Seven leads, a bundle about 67 mm across, rise through the middle of a robot's turning axis, where gears run in oil. They need a guard that also keeps the oil in.

Measure from the lower end of the reducer's fixed carrier, upward. The carrier has a bore of 100 mm for the first 73 mm and four M5 threads, 12 deep, on a 116 circle in its lower end. There is free room below it, 220 across. A gear with a bore of 106 spins round the guard higher up. The column turns at 90 degrees a second and carries a lip seal for a 100 mm shaft, from 266 to 278 up. Above that is an open trough, its floor at 270, where hose water can stand. 300 a year.

The guard must be round, smooth and oil-tight at both ends, so I turn it from C45 in one piece: a tube of 99.8 outside and 90 inside with a collar at its foot. The bore leaves more than 11 mm round the bundle, so the leads can twist as the column turns.

The collar, 132 across and 8 thick, stops against the carrier and takes four M5 screws from below. The fit in the carrier has 0.2 of play, so the tube may be screwed down 0.1 off centre; the seal's lip follows that. An O-ring of 2.5 cord in a groove 1.9 deep closes the lower end; the wall under it is still 3 mm.

The outside runs straight up through the seal, with 3.1 mm to the spinning gear. Soft and only turned, it wouldn't keep the seal tight for long: the lip needs a track of at least 45 HRC, ground without lead to Ra 0.2 to 0.8. So I have it induction hardened from 260 to 284 up, about 1 mm deep in the wall of 4.9, which C45 takes well. It is turned 0.3 larger there and then plunge-ground to 99.8 across, which also takes off what the heat has warped. The top stands 308 mm up, 38 above the trough's floor, so standing water doesn't run down onto the connectors. Both ends of the bore are chamfered for the cables' sake.

Outside, the top ends in a cone, 3 on the radius and 8 long, because the seal is pushed down over it. A chamfer of 1 mm would leave an edge 97.8 across, on which the lip can catch; a seal for 100 mm needs about 94.5 or less. The cone ends at 93.8 and leaves a rim of 0.9 beside the bore's chamfer.

The model, in build123d:

```python
"""Column tube. The carrier's lower end, from which the brief measures, is at z = 342."""

import math
from dataclasses import dataclass
from build123d import *

LEAD_IN = 1
SEAL_LEAD_IN = (3, 8)  # at the top, over which the seal is pushed: on the radius, long
FLOAT = 0.2  # of the tube in the carrier's bore, on the diameter
CORD, GLAND_DEEP, GLAND_WIDE = 2.5, 2, 3.4  # an O-ring, and the room in which it is squeezed by a fifth
PITCH = {3: 0.5, 4: 0.7, 5: 0.8, 6: 1, 8: 1.25, 10: 1.5, 12: 1.75, 16: 2, 20: 2.5, 24: 3}
TAP_DRILL = {3: 2.5, 4: 3.3, 5: 4.2, 6: 5, 8: 6.8, 10: 8.5, 12: 10.2, 16: 14, 20: 17.5, 24: 21}
CLEARANCE = {3: 3.4, 4: 4.5, 5: 5.5, 6: 6.6, 8: 9, 10: 11, 12: 13.5, 16: 17.5, 20: 22, 24: 25}
POINT = 0.3  # a drill's point, in diameters


@dataclass(frozen=True)
class Holes:
    """Like holes in one face; the face's z points out of the metal."""
    face: Plane
    spots: list
    d: float
    depth: float
    pitch: float = 0  # tapped
    through: bool = True
    reamed: bool = False
    sink: tuple = ()  # counterbore: diameter, depth
    bevel: float = 0  # countersink's diameter

    @property
    def core(self):
        return TAP_DRILL[self.d] if self.pitch and self.pitch == PITCH.get(self.d) else self.d - self.pitch

    @property
    def drilled(self):
        return self.depth + (0 if self.through else 3 * self.pitch)

    def places(self, lift=0):
        """Where the screws' heads bear."""
        return [self.face.location * Pos(x, y, lift - (self.sink[1] if self.sink else 0)) for x, y in self.spots]

    def threads(self):
        return [{"male": False, "d": self.d, "pitch": self.pitch, "from": tuple(p.position), "to": tuple((p * Pos(0, 0, -self.depth)).position)} for p in self.places()]


def clear(face, spots, m, depth, sink=()):
    return Holes(face, spots, CLEARANCE[m], depth, sink=sink)


def polar(r, angle):
    return r * math.cos(math.radians(angle)), r * math.sin(math.radians(angle))


def ring(r, count, start=0):
    return [polar(r, start + k * 360 / count) for k in range(count)]


def down(z, x=0, y=0):
    return Plane((x, y, z), (1, 0, 0), (0, 0, -1))


@dataclass(frozen=True)
class Reducer:
    """A two-stage cycloidal reducer about z, its planets toward +z."""
    name: str
    kind: str
    rated: int  # N m
    faces: tuple  # z of the carrier's plain face and of the hold flange's
    case: tuple  # z from, z to, radius under the flange, radius above it
    flange: tuple  # z from, z to, radius
    bolts: tuple  # case: circle's radius, count, thread, first angle
    output: tuple  # carrier: circle's radius, thread, depth, angles between two cranks
    ring: tuple  # pins: circle's radius, pin's radius, throw of the cranks
    discs: tuple  # z from, width
    bearing: tuple  # main bearings: section, width, and how far they are let into the case
    seal: tuple  # z from, z to, lip's radius, seat's radius
    gears: tuple  # module, sun's teeth, planet's teeth
    planets: tuple  # z from, z to
    bore: float  # radius through the carrier
    pilot: float  # radius of the carrier's spigot
    dowel: float  # radius at which a dowel clocks the carrier
    hollow: bool = False

    @property
    def core(self):
        """The carrier's radius inside the main bearings."""
        return self.ring[0] + self.bearing[2] - self.bearing[0]

    @property
    def peak(self):
        """At start and stop."""
        return 2.5 * self.rated

    @property
    def bought(self):
        return f"cycloidal reducer, {self.kind}, ratio {self.ratio:.1f}, {self.rated} N m, {self.peak:g} N m peak"

    @property
    def cranks(self):
        return self.gears[0] * (self.gears[1] + self.gears[2]) / 2

    @property
    def held(self):
        """Where the hold flange begins."""
        return self.discs[0] + 2 * (self.discs[1] + DISC_GAP)

    @property
    def ratio(self):
        """Turns of the sun for one of the joint, as its motor sees them: a hollow unit's motor stands on the case."""
        return PINS * self.gears[2] / self.gears[1] + self.hollow

    def case_spots(self):
        return ring(self.bolts[0], self.bolts[1], self.bolts[3])

    def output_spots(self):
        return [polar(self.output[0], a + k) for k in THIRDS for a in self.output[3]]


PINS, DISC_GAP, THIRDS = 52, 2, (0, 120, 240)
SPIGOT_HIGH = 4
R1 = Reducer("Reducer 1", "hollow, for a tilting moment of 40 kN m (80 at a stop)", 9000, (346, 503), (377, 511, 245, 245), (401, 502, 275), (262, 18, 16, 10), (185, 20, 36, (20, 36, 52, 68, 84, 100)),
             (214, 7, 2.8), (417, 26), (32, 26, 16), (377, 388, 222, 234), (2.5, 66, 48), (506, 526), 50, 110, 185, True)
TUBE_1 = (45, 66, 8, 650, CORD)
COLLAR_SPOTS = ring(58, 4, 45)


def broken(profile):
    """The corners of a profile; one given as (r, z, c) is chamfered by c."""
    points = []
    for k, p in enumerate(profile):
        for other in (profile[k - 1], profile[(k + 1) % len(profile)]) if len(p) > 2 else (None,):
            share = p[2] / math.dist(p[:2], other[:2]) if other else 0
            points.append((p[0] + share * (other[0] - p[0]), p[1] + share * (other[1] - p[1])) if other else p)
    return points


def sketch(points, plane=Plane.XY, radius=0):
    """A polygon on a plane, its corners rounded if asked."""
    face = Face(Wire.make_polygon(points))
    return plane * (face.fillet_2d(radius, face.vertices()) if radius else face)


def spin(profile, plane=Plane.XY, mode=Mode.ADD, cast=False):
    """Revolves (radius, height) points about a plane's z. A third number is a chamfer, or on a casting a radius."""
    section = sketch([p[:2] for p in profile] if cast else broken(profile))
    for r, z, radius in [p for p in profile if cast and len(p) > 2]:
        section = section.fillet_2d(radius, [section.vertices().sort_by_distance((r, z, 0))[0]])
    revolve(Plane(plane.origin, plane.x_dir, -plane.y_dir) * section, Axis(plane.origin, plane.z_dir), mode=mode)


def cut(*shapes):
    add(list(shapes), mode=Mode.SUBTRACT)


def drill(*groups):
    """Threads are plain, at their major diameter."""
    for h in groups:
        r, core = h.d / 2, h.core / 2
        profile = [(0, 1), *([(h.sink[0] / 2, 1), (h.sink[0] / 2, -h.sink[1]), (r, -h.sink[1])] if h.sink else [(h.bevel / 2 + 1, 1), (r, r - h.bevel / 2)] if h.bevel else [(r, 1)])]
        if h.through:
            profile += [(r, -h.depth - 1), (0, -h.depth - 1)]
        else:
            profile += [(r, -h.depth), *([(core, -h.depth), (core, -h.drilled)] if h.pitch else []), (0, -h.drilled - POINT * h.core)]
        tool = Solid.revolve(sketch(profile, Plane.XZ), 360, Axis.Z)
        cut(*[h.face.location * Pos(x, y) * tool for x, y in h.spots])


def tube_groove(u, sizes):
    """For its O-ring in the carrier's bore: radius, z from, z to."""
    z, share = u.faces[0] + 6, sizes[4] / CORD
    return u.bore - share * GLAND_DEEP, z, z + round(share * GLAND_WIDE, 1)


def tube_profile(u, sizes):
    """Guards the cables from the gears; its collar stops on the carrier's spigot."""
    (bore, collar, high, top, _), (floor, a, b) = sizes, tube_groove(u, sizes)
    z, r = u.faces[0] - SPIGOT_HIGH, u.bore - FLOAT / 2
    return [(collar, z - high), (collar, z), (r, z), (r, a), (floor, a), (floor, b), (r, b), (r, top - SEAL_LEAD_IN[1]), (r - SEAL_LEAD_IN[0], top)], [(bore, top, LEAD_IN), (bore, z - high, LEAD_IN)]


COLLAR_SCREWS = clear(down(R1.faces[0] - SPIGOT_HIGH - TUBE_1[2]), COLLAR_SPOTS, 5, TUBE_1[2])


def cable_tube(u, sizes, *holes):
    with BuildPart() as tube:
        spin(sum(tube_profile(u, sizes), []))
        drill(*holes)
    return tube.part


# the seal's track, z = 602 to 626, is induction hardened to at least 45 HRC and plunge-ground to Ra 0.2 to 0.8
result = cable_tube(R1, TUBE_1, COLLAR_SCREWS)
```
